On a small spacecraft, the valves for loading propellant and gas must be reached from outside, beyond a radiator. We need the support that holds such a valve off the frame. The frame is 12 mm aluminium plate and can be tapped right through. From its outer face, the radiator's skin begins at 126 mm and its ribs end at 151; the hole in it is 26 mm. The valve has an M12 × 1 stud 8 mm long, a hexagon 17 across that a spanner must reach, and a 6.35 mm tube that runs back along the axis through support and frame. Someone may lean on the valve's cap, 45 mm beyond its seat, with 100 N. Make 24 a year.

The tube has to run down the middle, so I make a hollow post, turned from 24 mm bar in 6061-T6. It clears the radiator's hole by 1 mm all round. It is 152 long, so the valve's hexagon stands just beyond the ribs and a spanner fits.

The bore is 11 mm throughout. That is the core size for M12 × 1, so one drill, fed from both ends, serves the passage and the valve's 12 mm of thread, and the tube has over 2 mm of room all round.

The foot is an M20 × 1.5 stud through the full 12 mm of plate, with a relief so that the shoulder seats squarely. The relief is the weak section, 17.8 outside and 11 inside: 100 N at 200 mm gives 20 N m over 473 mm³, or 42 MPa. A 2.5 mm blind hole near the outer end takes a hook spanner.

The part in build123d (millimetres):

```python
"""Fill post."""

from functools import cache
from build123d import *

FINE = {10: 1, 12: 1, 16: 1.5, 20: 1.5, 26: 1.5}  # ISO 261 fine: diameter and pitch
HOOK_HOLE = 2.5  # for the pin of a hook spanner
STOCK = 12
FILL_D = 24
FILL_L = 152
FILL_THREAD = 20
DOWN = (Align.CENTER, Align.CENTER, Align.MAX)


def facing(origin, z_dir, x_dir=None):
    return Plane(origin=origin, x_dir=x_dir, z_dir=z_dir).location


def bore(d, deep):
    Cylinder(d / 2, deep, align=DOWN, mode=Mode.SUBTRACT)


def drilled(d, deep):
    """A blind passage that ends in the drill's point."""
    bore(d, deep)
    with Locations((0, 0, -deep)):
        Cone(0, d / 2, 0.3 * d, align=DOWN, mode=Mode.SUBTRACT)


def section(*points):
    """Half a round piece's section, as radius and height."""
    with BuildSketch(Plane.XZ) as sketch:
        Polygon(*points, align=None)
    return sketch.sketch


@cache
def make_fill_post():
    r, stud, way = FILL_D / 2, FILL_THREAD / 2, (12 - FINE[12]) / 2
    with BuildPart() as post:
        revolve(section((way, -STOCK), (stud - 1, -STOCK), (stud, 1 - STOCK), (stud, -3), (stud - 1.1, -3), (stud - 1.1, 0), (r, 0), (r, FILL_L - 1), (r - 1, FILL_L),
                        (6, FILL_L), (6, FILL_L - 12), (way, FILL_L - 12)), Axis.Z)
        with Locations(facing((r, 0, FILL_L - 18), (1, 0, 0))):
            drilled(HOOK_HOLE, 3)
    return post.part


result = make_fill_post()
```
